- Cross member of a stainless roller deck on a cleanroom vehicle. One lies toward each end; the second is turned half round about the vertical.
- Datum: deck centreline, and the top of the support at a height of 0.
- Deck rails: inner faces 432 mm to each side; each puts up to 1.3 kN on this part's end.
- Support below: flat, 405 mm to each side, with M8 threads at 0 and 250 mm to each side. Tools reach them only from above.
- Chain tray: lies on top at a height of 30 mm, along one long side of the deck; one M4 screw 400 mm from the centreline.
- Cover sheet: at the same height; M4 screws 320 mm to each side.
- Plug box: on the face toward the deck's end; M4 screws 75 mm to each side, at a height of 15 mm.
- Rollers turn above a height of 43 mm.
- Frequent wiping; 40 a year.

I need a straight beam with flat faces on top, below and at the side, so stock box section is the obvious start: 304, 40 x 30 x 2 mm, sawn to 864 mm to fit between the rails and welded to them.

The rails load it only 27 mm beyond the support. That is 35 N m, or about 15 MPa in the full section, and still under 20 MPa beside a nut hole.

Bolting through the whole tube would squeeze its thin walls together. Instead the M8 screws clamp only the lower wall through 10 mm holes, and their heads go in through 18 mm holes in the upper one. The 1 mm of play round each screw takes up weld distortion.

A 2 mm wall is too thin for good M4 threads, so five of its six small holes take rivet nuts, countersunk to lie flush under the tray and cover. The tray needs one at 400 mm on one side only. I drill both sides, so the same tube fits either end.

The model, in CadQuery:

```python
"""Cross tube. Bolted through its lower wall; the bolts go in through the upper one.

The origin lies at the tube's mid-height, 15 mm above the support; -x points to the deck's end.
"""

import cadquery as cq

CLEAR = {3: 3.4, 4: 4.5, 5: 5.5, 6: 6.6, 8: 9, 10: 11}  # ISO 273 medium
SKIN = 2
RIVET_NUT = (6, 9, 12)
RAIL_Y = 432
CROSS_W = 40
CROSS_H = 30
BOLT_ACCESS = 18
DECK_BOLT_YS = (-250, 0, 250)
TRAY_SCREW_Y = -400
PAN_SCREW_Y = 320
DECK_BOX_SCREW = 75


def deck_tube():
    outer = cq.Workplane("XY").box(CROSS_W, 2 * RAIL_Y, CROSS_H).edges("|Y").fillet(4)
    inner = cq.Workplane("XY").box(CROSS_W - 2 * SKIN, 2 * RAIL_Y, CROSS_H - 2 * SKIN).edges("|Y").fillet(2)
    return outer.cut(inner)


top = cq.Workplane("XY", origin=(0, 0, CROSS_H / 2))
end_side = cq.Workplane("ZY", origin=(-CROSS_W / 2, 0, 0))

part = (
    deck_tube()
    .copyWorkplane(top)
    .pushPoints([(0, y) for y in DECK_BOLT_YS])
    .cboreHole(CLEAR[8] + 1, BOLT_ACCESS, 5)
    .copyWorkplane(top)
    .pushPoints([(0, s * y) for s in (-1, 1) for y in (TRAY_SCREW_Y, PAN_SCREW_Y)])
    .cskHole(RIVET_NUT[0], RIVET_NUT[1], 90, 5)
    .copyWorkplane(end_side)
    .pushPoints([(0, s * DECK_BOX_SCREW) for s in (-1, 1)])
    .cskHole(RIVET_NUT[0], RIVET_NUT[1], 90, 5)
)

result = part
```
